An operator guides a hanging 39 kg vacuum lid onto a crucible with one gloved hand on each side. Each hand needs a grip on the lid's dome.

- Datum: the dome's axis, at the base of its curve. The outside is half an ellipsoid of 375 mm radius and 191 mm height, 4 mm thick, in 304.
- The grip lies across the front or rear of the dome, 198 mm from the axis, and is welded on without piercing the shell.
- Hand room: at least 100 mm wide and 50 mm high.
- A gauge line passes 94 mm to one side of the front grip's middle, so stay within 85 mm of it.
- Load: 200 N in any direction, about half the lid's weight.
- Wiped with isopropanol; no paint. 15 to 80 °C.
- 80 a year.

A plain bow of 12 mm round rod does this with two bends and no crevices. In 304 it welds to the dome and needs no coating.

The legs are 120 mm apart on centre, which leaves 108 mm for the glove. The bar's centre line is 70 mm above the feet; since the dome rises slightly between them, about 60 mm stays free under the bar. A 200 N push across the bow bends both legs: 200 × 70 / (2 × 170 mm³) = 41 MPa, well under yield.

Both bends have the same 12 mm centre-line radius, so one bending tool makes them. The feet stand on a surface that slopes two ways. Each is milled flat to the dome's tangent at its own spot, mirrored left and right, so that it sits without a wedge-shaped gap and can be welded all round.

The model, in CadQuery:

```python
"""Handle. The origin lies between the feet, which are cut to the dome's slope."""

from math import hypot, sqrt
import cadquery as cq

DOME_D = 750
DOME_RISE = 191
ROD_D, HANDLE_SPAN, HANDLE_H, HANDLE_R, HANDLE_Y = 12, 120, 70, 12, 198


def crown(r, under=0):
    """Height of the dome above the base of its curve at radius r, so far under the outside face."""
    return (DOME_RISE - under) * sqrt(1 - (r / (DOME_D / 2 - under)) ** 2)


FOOT_RISE = crown(hypot(HANDLE_SPAN / 2, HANDLE_Y))
FOOT_NORMAL = cq.Vector(HANDLE_SPAN / 2, HANDLE_Y, FOOT_RISE * (DOME_D / 2 / DOME_RISE) ** 2)

half = HANDLE_SPAN / 2
path = (
    cq.Workplane("XZ")
    .moveTo(half, -ROD_D)
    .lineTo(half, HANDLE_H - HANDLE_R)
    .tangentArcPoint((-HANDLE_R, HANDLE_R))
    .lineTo(0, HANDLE_H)
)
below_foot = (
    cq.Workplane(cq.Plane(origin=(half, 0, 0), normal=FOOT_NORMAL))
    .rect(4 * ROD_D, 4 * ROD_D)
    .extrude(-4 * ROD_D)
)
handle = (
    cq.Workplane("XY", origin=(half, 0, -ROD_D))
    .circle(ROD_D / 2)
    .sweep(path)
    .cut(below_foot)
    .mirror("YZ", union=True)
)

result = handle
```
